A pinion slides on to a servo motor's shaft and has to stay against the shaft's shoulder. I need the piece between pinion and end screw, 150 a year.

Datum is the shaft's end face. The shaft is 35 in diameter with an M8 thread 24 deep in its middle. The pinion's end stands 1 mm proud of it; its bore is 35, with a keyway out to radius 20.8, and its teeth begin at a root diameter of 63.75. The teeth are straight, so they give no thrust, and a key takes the torque. The M8 x 25 cap screw, head 13 across and 8 high, is tightened to 10 kN.

A casting closes the space 18 mm beyond the shaft's end and 40 mm out from its axis. Gear grease all round.

The screw's head is far smaller than the pinion's bore, so a stiff washer has to bridge the two. It must press on the pinion and never on the shaft.

A plain disc does it, laser-cut from S355 plate, tumbled and zinc-plated. At 48 mm across it overlaps the 35 mm bore by 6.5 mm, or 3 at the keyway, and stays inside the tooth roots.

The thickness is 6.35 mm. Half the screw's force acts on each half of the disc, with about 7.6 mm between head and support: 5,000 x 7.6 = 38,000 N mm. Across the diameter, less the 9 mm hole, the section modulus is 39 x 6.35² / 6 = 262 mm³, which gives 145 MPa. The hole's edge sees more. As a plate held at the bore's edge, the disc would carry 1,330 N mm per mm in its middle; the hole raises that to 2,760, and 6 x 2,760 / 6.35² gives about 410 MPa. That is over the 355 of S355, so a narrow ring round the hole yields a little when the screw is first tightened. The load is steady and the whole section has 355 / 145 = 2.4 in hand, so the disc holds.

Overhang, disc and head add up to 15.4 of the 18 mm. The screw still has 17 mm of thread.

The model, in CadQuery:

```python
"""End disc. z = 0 is the face that lies on the pinion, 1 mm beyond the shaft's end; z points away from the shaft."""

import cadquery as cq

CLEAR = {3: 3.4, 4: 4.5, 5: 5.5, 6: 6.6, 8: 9, 10: 11, 12: 13.5, 16: 17.5, 20: 22}
END_DISC = (CLEAR[8], 48, 6.35)


def sleeve(inside, outside, width):
    return cq.Workplane("XY").circle(outside / 2).circle(inside / 2).extrude(width)


result = sleeve(*END_DISC)
```
